Beside the driver's seat of an indoor truck stands a bare steel plate, which needs a smooth cover that he can lean against. From the lower rear corner of the area to be covered, that area's corners lie at (0, 0), (705, 0), (705, 70), (490, 265) and (0, 265) mm. The plate's own edge runs round the last four of them, with radii of 30, 60, 160 and 60. Three posts stand 120 off the plate at (70, 65), (70, 195) and (530, 85), each with an M6 thread in its end. An armrest stands before the area, from 340 to 570 along it and up to 118 high, with its near side 128 off the plate; two M6 button-head screws hold it. When it is lifted off, its nearer post stays: 10 across flats, 490 along, 203 off the plate and up to 115 high. The cover should hide the posts and end flush with that area's outline, without rubbing on the paint. It carries no load beyond a leaning arm, sees 5 to 40 °C, and must come off with one hand tool. Sixty covers a year are wanted.

A shallow tub with no undercuts suits vacuum forming, whose single-sided mould is affordable at 60 a year; an injection mould is not. ABS forms well and stands knocks at room temperature.

The tub is 122 deep with a nominal 3 mm wall. Its surface is about 2.1 times its opening, so a 3 mm sheet would thin to 1.4 on average; it takes a 6 mm sheet, which comes out at about 2.8. Its front rests on the ends of the 120 posts, so the rim stops 1 mm short of the plate. Under an arm that gap alone is not enough: 50 N on the upper edge, outside the triangle of posts, bends the front by about 2 mm and would set the rim down on the paint. So a strip of self-adhesive felt, 1 mm thick, goes on the plate all round under the rim, which then lands on the felt. Three 6.6 mm holes take M6 screws; large washers spread their pull over the plastic. The armrest hides the third screw, and comes off first with the same 4 mm key. The cover must then move 119 to clear its own posts, but with the armrest's post at 203 it would meet that after 203 − 6 − 123 = 74. The armrest's designer is therefore asked to move that post, with its holes in the armrest and in the sheet under it, 55 further from the plate, to 258. That will give the cover 258 − 6 − 123 = 129 to move, 10 more than it needs. Until the post has moved, the cover does not come off, so this must be done before the cover is made.

The sides lean in by 4°, which lets the part leave the mould. Over the depth that is 122 × tan 4° = 8.5 mm a side. The front edge is rounded to 16, for the arm and so that the sheet does not thin sharply there. In outline the corners have radii from 30 to 160, the largest at the upper end of the slope. After forming, the rim is trimmed to 119 from the inside of the front, so that a thinner wall there does not eat up the 1 mm gap, and the holes are drilled.

The part in build123d (millimetres):

```python
"""Dash. The area's lower rear corner lies at (250, 1205); z = 0 is the rim, 1 mm off the plate, and z points away from the plate."""

import math
from build123d import *

UP = (0, 0, 1)
RIGHT = (1, 0, 0)
FORE = (0, 1, 0)
CLEAR = {3: 3.2, 5: 5.5, 6: 6.6, 8: 9, 10: 11, 12: 13.5, 14: 15.5, 16: 17.5, 20: 22}
SPACER = 120
COVER_WALL = 3
COVER_GAP = 1  # filled by a felt strip on the plate
COVER_DEPTH = SPACER + COVER_WALL - COVER_GAP
DASH = [(250, 1205, 35), (955, 1205, 30), (955, 1275, 60), (740, 1470, 160), (250, 1470, 60)]
DASH_SCREWS = [(320, 1270), (320, 1400), (780, 1290)]


def at(x, y, z, way=UP):
    """A place whose z axis points that way."""
    return Location(Plane((x, y, z), FORE if way[0] else RIGHT, way))


def outline(*corners):
    """A face through corners (u, v), or (u, v, radius)."""
    points, ends, edges = [Vector(*c[:2]) for c in corners], [], []
    for i, (p, corner) in enumerate(zip(points, corners)):
        a, b = (points[i - 1] - p).normalized(), (points[(i + 1) % len(points)] - p).normalized()
        r, half = corner[2] if len(corner) > 2 else 0, math.radians(a.get_angle(b) / 2)
        ends.append((p + a * (r / math.tan(half)), p + b * (r / math.tan(half))))
        if r:
            edges.append(Edge.make_three_point_arc(ends[-1][0], p + (a + b).normalized() * (r / math.sin(half) - r), ends[-1][1]))
    edges += [Edge.make_line(a[1], b[0]) for a, b in zip(ends, ends[1:] + ends[:1]) if (a[1] - b[0]).length > 1e-6]
    face = Face(Wire.combine(edges)[0])
    return face if face.normal_at().Z > 0 else -face


def drilled(d, depth, places):
    with Locations(*places):
        Cylinder(d / 2, depth, align=(Align.CENTER, Align.CENTER, Align.MAX), mode=Mode.SUBTRACT)


def tub(corners, wall=0, below=0):
    """The solid under a thermoformed cover, with 4 degrees of draft."""
    with BuildPart() as body:
        with BuildSketch(Plane.XY.offset(-below)):
            add(outline(*corners))
            if wall:
                offset(amount=below * math.tan(math.radians(4)) - wall)
        extrude(amount=COVER_DEPTH + below - wall, taper=4)
        fillet(body.edges().group_by(Axis.Z)[-1], 16 - wall)
    return body.part


corners = DASH
screws = DASH_SCREWS

with BuildPart() as cover:
    add(tub(corners))
    add(tub(corners, COVER_WALL, 5), mode=Mode.SUBTRACT)
    drilled(CLEAR[6], COVER_WALL, [at(*p, COVER_DEPTH) for p in screws])

result = cover.part
```
